Each of a power supply's three main outputs has a rectifier that gives off 20 W. It needs a cooler that stands on the circuit board in a forced air stream.

Datum, in mm: x = 0 at the back of the rectifier's insulating pad, positive toward the rectifier; y along the air stream from the rectifier's screw; z up from the board.

- The rectifier is 15.9 wide and reaches z 25.1. Its M3 screw, at z 19, passes 5.6 beyond the pad's back.
- A choke stands beside it: x 2 to 16, y 10 to 36, up to z 26.8.
- Neighbouring coolers limit it to x -13 to 17; other parts to y -9.5 to 50; the cover to z 33.
- It must stand on the board by itself and be soldered in with the other parts.
- 60,000 a year.

Air passes along one direction, so a constant section along it is right: extruded 6063 aluminium, sawn to 54 mm.

A 4.5 mm spine stands behind the rectifier. Ten fins, 1 mm thick at 3.2 mm pitch, reach 7.5 mm back from it. The space above the rectifier and choke would be wasted, so the top two fins also run 16 mm forward over them, 1.3 mm above the choke. The section is 28 mm wide and 32.3 mm high, inside the limits.

The surface is about 0.015 m². At an assumed 35 W/m²K, 20 W warms it 20 / (0.015 x 35) = 38 K above the passing air, still to be tested.

The M3 hole gets 4.5 mm of thread in the spine. It is drilled 12 mm deep, on into the fin behind, because the screw's tip passes the spine by 1.1 mm. Two 2 mm holes in the foot, 49 mm apart, take pressed solder pins.

CAD program (FreeCAD, mm):

```python
"""Output sink. Here y = 0 is the middle of its length, and the rectifier's screw is at y = -18.5."""

import FreeCAD as App
import Part
from FreeCAD import Vector

PIN = 2
SPINE, FIN, FIN_PITCH, FINS, TAB_Z = 4.5, 1, 3.2, 10, 19
FIN_Z = [TAB_Z + FIN_PITCH * (k - FINS / 2) for k in range(FINS)]
OUTPUT_SECTION = (7.5, 16)
TAP_DEPTH = 12
PIN_DEPTH = 5
OUTPUT_L, OUTPUT_SEATS, OUTPUT_PINS = 54, (-18.5,), (-24.5, 24.5)

fin, roof = OUTPUT_SECTION
height = FIN_Z[-1] + FIN / 2

spine = Part.makeBox(SPINE, OUTPUT_L, height, Vector(-SPINE, -OUTPUT_L / 2, 0))
fins = [
    Part.makeBox(fin, OUTPUT_L, FIN, Vector(-SPINE - fin, -OUTPUT_L / 2, z - FIN / 2))
    for z in FIN_Z
]
roofs = [
    Part.makeBox(roof, OUTPUT_L, FIN, Vector(0, -OUTPUT_L / 2, z - FIN / 2))
    for z in FIN_Z[-2:]
]
sink = spine.multiFuse(fins + roofs).removeSplitter()
long_edges = [
    e
    for e in sink.Edges
    if abs(e.tangentAt(e.FirstParameter).y) > 0.999 and e.CenterOfMass.z > 1
]
sink = sink.makeFillet(0.4, long_edges)

# M3
taps = [
    Part.makeCylinder(3 / 2, TAP_DEPTH, Vector(0, y, TAB_Z), Vector(-1, 0, 0))
    for y in OUTPUT_SEATS
]
pins = [
    Part.makeCylinder(PIN / 2, PIN_DEPTH, Vector(-SPINE / 2, y, 0))
    for y in OUTPUT_PINS
]

result = sink.cut(taps + pins)
Part.show(result)
```
